A monitor arm grips the desk between its base and a plate that this screw pushes up from below. Heights are from the desk's top surface, z = 0.

The screw runs in a fixed M10 x 1.5 nut from z = −70 to −60. It carries a loose steel pressure plate with a 7.3 mm hole in a floor 3 mm thick. The plate's rim stands 4 mm above that floor and presses on the desk, so nothing may rise past the rim. The plate stands still while the screw turns, and must not drop off when the clamp is open.

Desks are 10 to 45 mm thick, but the rim should also close right up to the steel bracket at z = +1.5. A knob of glass-filled nylon will be moulded round the lower end. The user applies 4.5 N m, which gives about 2250 N of thrust. We build 100,000 arms a year, one screw in each.

With the plate closed on the bracket, the screw's shoulder is at z = −5.5 and the nut's foot at −70, so 64.5 mm of thread is needed; it has 66. Thrust gives only 2250 / 58 = 39 MPa on the stress area of an M10 thread, so soft cold-heading steel C10C is enough. At this volume the screw is headed and its thread rolled, then zinc plated.

The tip is 7 mm across and 3.3 mm long, 0.3 mm more than the plate's floor, so the plate stays loose. The thrust goes through the 10 mm shoulder. An M4 thread in the tip takes a small screw and washer that keep the plate on; they carry no clamping force.

At the lower end a hexagon, 16 mm across flats and 6 mm high, passes the torque to the knob. It takes about 21 mm of 9 mm wire, a short upset. The 5 mm neck above it stays at 9 mm, the size from which the thread is rolled.

The part in FreeCAD (millimetres):

```python
"""Clamp screw. Here z = 0 is the shoulder under the pressure plate, not the desk's top; z points up."""

import math

import FreeCAD as App
import Part
from FreeCAD import Vector

TAP_DRILL = {3: 2.5, 4: 3.3, 5: 4.2, 6: 5, 8: 6.8, 10: 8.5}
clamp_l, clamp_thread, clamp_hex, clamp_head, tip_d, tip_l = 71, 66, 16, 6, 7, 3.3  # M10


def tapped(d, thread, depth):
    """A blind tapped hole below z = 0, with its drill point."""
    r = TAP_DRILL[d] / 2
    threaded = Part.makeCylinder(d / 2, thread, Vector(0, 0, -thread))
    drilled = Part.makeCylinder(r, depth - thread, Vector(0, 0, -depth))
    point = Part.makeCone(0, r, 0.6 * r, Vector(0, 0, -depth - 0.6 * r))
    return threaded.multiFuse([drilled, point])


neck = Part.makeCylinder(4.5, clamp_l - clamp_thread, Vector(0, 0, -clamp_l))
screw = Part.makeCylinder(5, clamp_thread, Vector(0, 0, -clamp_thread))
tip = Part.makeCylinder(tip_d / 2, tip_l)

hex_r = clamp_hex / math.cos(math.pi / 6) / 2
corners = [
    Vector(hex_r * math.cos(i * math.pi / 3), hex_r * math.sin(i * math.pi / 3), -clamp_l)
    for i in range(6)
]
head = Part.Face(Part.makePolygon(corners + corners[:1])).extrude(Vector(0, 0, -clamp_head))

hole = tapped(4, 8.5, 10).translated(Vector(0, 0, tip_l))
result = screw.multiFuse([neck, tip, head]).cut(hole).removeSplitter()
Part.show(result)
```
